One of six upright legs of an outdoor feed bin. Heights are from the pad, radii from the bin's axis.

- Carries 13 kN down. The lowest wall bolt is at 2,950.
- Wall crests touch it at radius 1,378, with 8 mm bolts every 67.7 mm from 2,950 to 3,695. The roof's lip hangs down to 3,748.
- Its foot is a 4 mm plate, 200 wide, with bent-up tabs: one inside the leg at radius 1,378, two outside it at radius 1,436. Bolts at height 34, in the middle and 76 to each side.
- Braces, stand-offs and brackets bolt to the inner face's middle at 727, 922, 1,001 and 1,903.
- A lock bracket may bolt to any leg's outer face at 976, 76 to each side.
- Must travel on a 4.2 m truck bed.
- 6,000 a year.

A long column with two bolting faces 58 mm apart, wanted 6,000 times a year, suits a roll-formed open channel. I use 3 mm galvanised DX51D. A 56 mm web, flat over 47 mm, lies on the wall, slanted sides run out to two flats for the outer bolts, and lips turn back 28 mm. The whole is 190 mm wide and goes on the foot's 200 mm plate.

Its I is about 400,000 mm⁴, so over 2.95 m it buckles at π²EI/L² = 96 kN against 13 kN. It is one piece, 3,708 mm long, so there is no splice and it still goes on the truck.

At the bottom the web and flats stop 5 mm short, to clear the bends of the foot's tabs. The slanted sides and lips stand on the plate: about 128 mm of edge × 3 mm, or 34 MPa. So the foot's bolts needn't carry the weight. All legs have the same holes, lock bracket's included, so any leg fits anywhere.

CAD program (OpenSCAD, mm):

```openscad
// Leg.

$fn = 96;

SHELL_T = 1;
HEAVY_T = 3;
FOOT_T = 4;
HOLE_D = 9;
WALL_R = 1371.5;
WAVE = 67.7;
WAVE_DEPTH = 12.7;
WAVES = 12;
WALL_Z = 2950;
CREST_R = WALL_R + (WAVE_DEPTH + SHELL_T) / 2;
CREST_Z = [for (k = [0:WAVES]) WALL_Z + k * WAVE];
FLANGE_Z = 978;
LEG_L = 3708;
LEG_W = 190;
LEG_DEPTH = 58;
LEG_WEB = 56;
LEG_MOUTH = 114;
LEG_LIP = 28;
LEG_BEND = 5;
LEG_FACE = CREST_R + LEG_DEPTH;
FLAT_Y = 76;
LEG_COPE = 5;  // the leg's end is coped over the foot's bends
SPARE_Z = [1215, 2445];
FOOT_BOLT_Z = 34;
BRACE_LOW = 922;
BRACE_HIGH = 1903;
STRUT_BOLT_Z = FLANGE_Z + 23;
PINCH_BOLT_Z = 976;
STANDOFF_Z = 727;
eps = 0.1;

function unit(v) = v / norm(v);
function left(w) = [-w.y, w.x];

// Arc around one corner, from way u to way v, on the face of the sheet that lies lift to the left of the line.
function bend(corner, u, v, lift, t, r) =
    let (
        turn = atan2(cross(u, v), u * v),
        line_r = turn > 0 ? -(r + t) : r,
        setback = abs(line_r) * tan(abs(turn) / 2),
        centre = corner - u * setback - line_r * left(u),
        start = atan2(u.y, u.x),
        steps = ceil($fn * abs(turn) / 360)
    )
    [for (i = [0:steps])
        let (a = start + turn * i / steps)
        centre + (line_r + lift) * [-sin(a), cos(a)]];

// Lines and tangent bends through the points of one side of a sheet.
function trace(points, lift, t, r) =
    let (
        last = len(points) - 1,
        ways = [for (i = [0:last - 1]) unit(points[i + 1] - points[i])]
    )
    [
        points[0] + lift * left(ways[0]),
        for (i = [1:last - 1]) each bend(points[i], ways[i - 1], ways[i], lift, t, r),
        points[last] + lift * left(ways[last - 1])
    ];

// Sheet t thick on the left of a line through points, bent to the inside radius r.
module section(points, t, r) {
    near = trace(points, 0, t, r);
    far = trace(points, t, t, r);
    polygon([each near, for (i = [len(far) - 1:-1:0]) far[i]]);
}

// Strip around the straight sheet on the left of the line from a to b.
module stand(a, b) {
    way = b - a;
    translate(a)
        rotate(atan2(way.y, way.x))
            translate([0, -eps])
                square([norm(way), HEAVY_T + 2 * eps]);
}

// Bolt holes through the sheet at x, at places (y, z).
module drill(x, places) {
    for (p = places)
        translate([x, p[0], p[1]])
            rotate([0, 90, 0])
                cylinder(d = HOLE_D, h = 4 * HEAVY_T, center = true);
}

LEG = [
    [CREST_R, LEG_WEB / 2],
    [LEG_FACE - HEAVY_T, LEG_MOUTH / 2 + 2],
    [LEG_FACE - HEAVY_T, LEG_W / 2 - HEAVY_T],
    [LEG_FACE - LEG_LIP, LEG_W / 2 - HEAVY_T]
];

web = LEG[0];
flat = LEG[1];
corner = LEG[2];
lip = LEG[3];
clear = LEG_BEND + HEAVY_T;
slant = unit(flat - web) * clear;

path = [for (i = [3:-1:0]) LEG[i], for (p = LEG) [p.x, -p.y]];

// the slanted walls and the lips stand on the foot's plate
module cope() {
    translate([0, 0, FOOT_T - eps])
        linear_extrude(LEG_COPE + eps)
            difference() {
                translate([CREST_R - HEAVY_T, -LEG_W / 2 - HEAVY_T])
                    square([LEG_DEPTH + 2 * HEAVY_T, LEG_W + 2 * HEAVY_T]);
                for (side = [0, 1])
                    mirror([0, side]) {
                        stand(flat - slant, web + slant);
                        stand(lip - [eps, 0], corner - [clear, 0]);
                    }
            }
}

web_z = [
    FOOT_BOLT_Z, STANDOFF_Z, BRACE_LOW, STRUT_BOLT_Z, BRACE_HIGH,
    each SPARE_Z,
    for (k = [0:WAVES - 1]) CREST_Z[k]
];
flat_z = [FOOT_BOLT_Z, PINCH_BOLT_Z, CREST_Z[WAVES - 1]];

module leg() {
    difference() {
        translate([0, 0, FOOT_T])
            linear_extrude(LEG_L)
                section(path, HEAVY_T, LEG_BEND);
        cope();
        drill(CREST_R, [for (z = web_z) [0, z]]);
        drill(LEG_FACE, [for (y = [FLAT_Y, -FLAT_Y], z = flat_z) [y, z]]);
    }
}

leg();
```
